Please design the removable nose of an inspection drone's pod; crews take it off to swap the battery. Frame: x right, y forward, z up.

- **Pod:** ends at y = 170, about 172 wide and 142 high, centred near z = 249. A 12 mm lip continues inside you, 1.5 under the outer surface. Its M3 threads lie at y = 176 on four flats: x = ±79 (at z = 248), z = 313.5 and z = 185.5 (both at x = 0).
- **Battery:** its tray ends at y = 190 (z 207 to 210, x = ±71, corners rounded to 8 mm) and must not slide out; up to 45 N forward. The pack (x = ±65, z 210 to 294) ends at y = 208 and is steadied by a 36 × 4 × 24 foam pad at z = 226, pressed by about 1 mm.
- **Camera:** 0.35 kg on a 76 mm disc, hung from four M3 rubber bobbins at x = ±27, y = 237 and 275, top faces at z = 238. It looks down and ahead; its lead goes up the middle.
- **Pitot probe:** 6 mm stem, 16 deep, pointing forward at z = 248.
- **Nose plug:** 12 long, 22 wide, 8 high, from y = 182 at x = 30, z = 197.

Outdoor use, 40 a year.

The nose is a fairing, a battery stop and a camera mount at once, so I print it in PA12 as one shell with a 1.1 mm wall. A mould for these undercuts would not pay at 40 a year.

It slips over the pod's lip and is held by four M3 screws through pads 13 mm wide, with 4 mm under each head.

Two tabs at y = 191 stand 1 mm ahead of the tray and shut it in. They meet it at their inner edges, x = ±63, where its rounded corners begin. A block at y = 210.9 leaves 2.9 mm for the 4 mm foam, which presses it by 1.1.

The camera hangs in a round well of 80 mm, so its disc has 2 mm all round to swing. The well's roof has bosses for four M3 inserts and a 12 mm hole for the lead. The pitot's stem is bonded in a 6.4 mm bore at the tip, and the plug in a pocket beside the joint.

The model, in CadQuery:

```python
"""Nose."""

import math
import cadquery as cq

SIDES = (1, -1)  # right, left
PUSHER_Z = 248
GLUE = 0.4  # bond line, on a diameter
GAP = 0.3  # room round what drops into a printed piece
CLEAR = {3: 3.4, 4: 4.5, 6.35: 6.8}  # clearance holes
INSERT_LENGTH = {3: 4, 4: 6}
GRIP = 4  # of the M3 screws through printed covers
WING_PLUG = (12, 22, 8)
POD_ROWS = [(-470, 36, 214, 284, (3.5, 3.5)), (-380, 64, 201, 305, (6.5, 3.2)), (-265, 87, 187, 313, (8, 3.2)), (-120, 96, 177, 322, (6, 3.2)), (-10, 96, 173, 327, (3.8, 3.2)),
            (320, 93, 173, 326, (3, 3.1))]
POD_NOSE = POD_ROWS[-1][0]
NOSE_DOME = 240
POD_WALL = 1.1
LIP_LENGTH = 12
NOSE_JOINT = 170
BATTERY_FRAME_Y = -10
PITOT_BASE = 6
BATTERY, BATTERY_Z = (130, 218, 84), 210  # twelve pouch cells in their wrap
BATTERY_TRAY = (142, 200, 3)
STRAP = (20, 1)
RAIL_X = BATTERY[0] / 2 + STRAP[1] + 1
BATTERY_PAD, BATTERY_PAD_Z, BATTERY_PAD_SQUEEZE = (36, 4, 24), 226, 1.1  # foam in the nose takes up the pack's length and keeps it in its socket
BATTERY_STOP = BATTERY_FRAME_Y + BATTERY[1] + BATTERY_PAD[1] - BATTERY_PAD_SQUEEZE
NOSE_PLUG_AT = (30, NOSE_JOINT + LIP_LENGTH, 197)
CAMERA_Y = 256
WELL_D = 80
WELL_TOP = 238
CAMERA_DAMPERS = (54, 38)


def facing(point, way=(0, 0, 1)):
    return cq.Plane(point, normal=way)


UP = (0, 0, 1)
DOWN = (0, 0, -1)
FORWARD = (0, 1, 0)
NOSE_SEATS = [facing((x, NOSE_JOINT + LIP_LENGTH / 2, z), way) for x, z, way in ((83, PUSHER_Z, (1, 0, 0)), (-83, PUSHER_Z, (-1, 0, 0)), (0, 317.5, UP), (0, 181.5, DOWN))]


def block(x0, x1, y0, y1, z0, z1):
    return cq.Workplane(origin=(min(x0, x1), min(y0, y1), min(z0, z1))).box(abs(x1 - x0), abs(y1 - y0), abs(z1 - z0), centered=False)


def slab(y0, y1):
    return block(-200, 200, y0, y1, 100, 400)


def peg(d, z0, z1, at):
    return cq.Workplane(at).workplane(offset=z0).circle(d / 2).extrude(z1 - z0)


def pairwise(items):
    return list(zip(items, items[1:]))


def outline(y, half, z0, z1, above, below, mid):
    """A rounded outline across y. Fullness 2 is an ellipse, 6 nearly square."""
    edges = []
    for high, power in ((z1 - mid, above), (z0 - mid, below)):
        turns = [k * math.pi / 400 for k in range(401)]
        fine = [cq.Vector(half * math.copysign(abs(math.cos(t)) ** (2 / power), math.cos(t)), y, mid + high * (math.sin(t) ** (2 / power) if 0 < k < 400 else 0)) for k, t in enumerate(turns)]
        run = [0]
        for a, b in pairwise(fine):
            run.append(run[-1] + (b - a).Length)
        points = [fine[0]]
        for k in range(1, 12):
            s = run[-1] * k / 12
            i = sum(r <= s for r in run) - 1
            points.append(fine[i] + (fine[i + 1] - fine[i]) * ((s - run[i]) / (run[i + 1] - run[i])))
        points.append(fine[-1])
        ways = [cq.Vector(0, 0, math.copysign(run[-1] / 12, way * high)) for way in (1, -1)]
        edges.append(cq.Edge.makeSpline(points, tangents=ways, parameters=list(range(13)), scale=False))
    return cq.Wire.assembleEdges(edges)


def evened(rows, count):
    """Rows at even steps, on curves that pass through the given ones and never overshoot them."""
    steps = [math.hypot(b[0] - a[0], max(abs(v - u) for u, v in zip(a[1:4], b[1:4]))) for a, b in pairwise(rows)]
    rates = [[(v - u) / h for u, v in zip(a, b)] for (a, b), h in zip(pairwise(rows), steps)]
    slopes = [rates[0], *([2 * p * q / (p + q) if p * q > 0 else 0 for p, q in zip(a, b)] for a, b in pairwise(rates)), rates[-1]]
    out = []
    for i in range(count):
        s, k = i * sum(steps) / (count - 1), 0
        while k < len(steps) - 1 and s > steps[k]:
            s, k = s - steps[k], k + 1
        t, h = s / steps[k], steps[k]
        out.append([(1 + 2 * t) * (1 - t) ** 2 * a + t * (1 - t) ** 2 * h * p + t * t * (3 - 2 * t) * b + t * t * (t - 1) * h * q for a, b, p, q in zip(rows[k], rows[k + 1], slopes[k], slopes[k + 1])])
    return out


def streamlined(rows, mid, dome=0, inset=0, count=20):
    """A smooth solid along y through rows (y, half width, bottom, top, fullness), widest at the height mid. dome rounds its front; inset gives the room inside a wall."""
    rows = [(*r[:4], *(r[4] if isinstance(r[4], tuple) else (r[4], r[4]))) for r in rows]
    near = [(rows[max(k - 1, 0)], rows[min(k + 1, len(rows) - 1)]) for k in range(len(rows))]
    walls = [[inset * math.hypot(1, (b[i] - a[i]) / (b[0] - a[0])) for i in (1, 2, 3)] for a, b in near]
    rows = [(r[0], r[1] - w[0], r[2] + w[1], r[3] - w[2], *r[4:]) for r, w in zip(rows, walls)]
    if dome:
        y, half, z0, z1, *full = rows.pop()
        rows += [(y - dome + (dome - inset) * math.sqrt(1 - f * f), half * f, mid + (z0 - mid) * f, mid + (z1 - mid) * f, *(2 + (n - 2) * f for n in full)) for f in (1, 0.93, 0.8, 0.6, 0.4, 0.2, 0.08)]
    return cq.Workplane(obj=cq.Solid.makeLoft([outline(*r, mid) for r in evened(rows, count)]))


def pod_body(inset=0):
    return streamlined(POD_ROWS, PUSHER_Z, NOSE_DOME, inset, 36)


POD_SKIN = pod_body(POD_WALL / 2)


def inside(solid):
    """What of this lies within the pod's skin."""
    return solid.intersect(POD_SKIN)


def shell(y0, y1):
    return pod_body().intersect(slab(y0, y1)).cut(pod_body(POD_WALL))


well, tip = facing((0, CAMERA_Y, 0)), facing((0, POD_NOSE, PUSHER_Z), FORWARD)
stop, (pad_x, _, pad_z) = BATTERY_FRAME_Y + BATTERY_TRAY[1] + 1, BATTERY_PAD
plug_x, plug_y, plug_z = NOSE_PLUG_AT

nose = shell(NOSE_JOINT, POD_NOSE + 1)
for at in NOSE_SEATS:
    seat = cq.Workplane(at).workplane(offset=-GRIP).rect(13, 13).extrude(GRIP + 9)
    nose = nose.union(inside(seat.intersect(slab(NOSE_JOINT, POD_NOSE))))
nose = nose.union(inside(peg(WELL_D + 2 * POD_WALL, 170, WELL_TOP + 2, well)))
nose = nose.union(inside(peg(12, -14, -1, tip)))
for side in SIDES:  # these shut the battery tray in
    nose = nose.union(inside(block(side * (RAIL_X - 4), side * 100, stop, stop + 4, BATTERY_Z - 8, BATTERY_Z - 1)))
nose = nose.union(block(-pad_x / 2, pad_x / 2, BATTERY_STOP, CAMERA_Y, BATTERY_PAD_Z - pad_z / 2 - 1, BATTERY_PAD_Z + pad_z / 2 + 1))
nose = nose.union(inside(block(plug_x - WING_PLUG[1] / 2 - 2, plug_x + WING_PLUG[1] / 2 + 2, plug_y + GAP, plug_y + WING_PLUG[0] + 2, 170, plug_z + WING_PLUG[2] / 2 + 2)))
nose = nose.union(cq.Workplane(origin=(0, CAMERA_Y, WELL_TOP + 1)).rarray(*CAMERA_DAMPERS, 2, 2).circle(5).extrude(7))

# Room for a flat plug and its socket, and an opening with round ends for the plug's leads
nose = nose.cut(cq.Workplane(origin=NOSE_PLUG_AT).box(WING_PLUG[1] + GLUE, 2 * WING_PLUG[0] + GLUE, WING_PLUG[2] + GLUE))
nose = nose.cut(cq.Workplane("XZ", origin=NOSE_PLUG_AT).slot2D(16, 6).extrude(-20))

nose = nose.cut(peg(WELL_D, 160, WELL_TOP, well))
nose = nose.cut(peg(12, WELL_TOP - 1, WELL_TOP + 4, well))
nose = nose.cut(peg(PITOT_BASE + GLUE, -16, 1, tip))
for at in NOSE_SEATS:
    nose = nose.cut(peg(CLEAR[3], -GRIP - 1, 1, at)).cut(peg(6.5, 0, 25, at))
nose = nose.cut(cq.Workplane(origin=(0, CAMERA_Y, WELL_TOP)).rarray(*CAMERA_DAMPERS, 2, 2).circle(2).extrude(INSERT_LENGTH[3] + 2.5))

result = nose
```
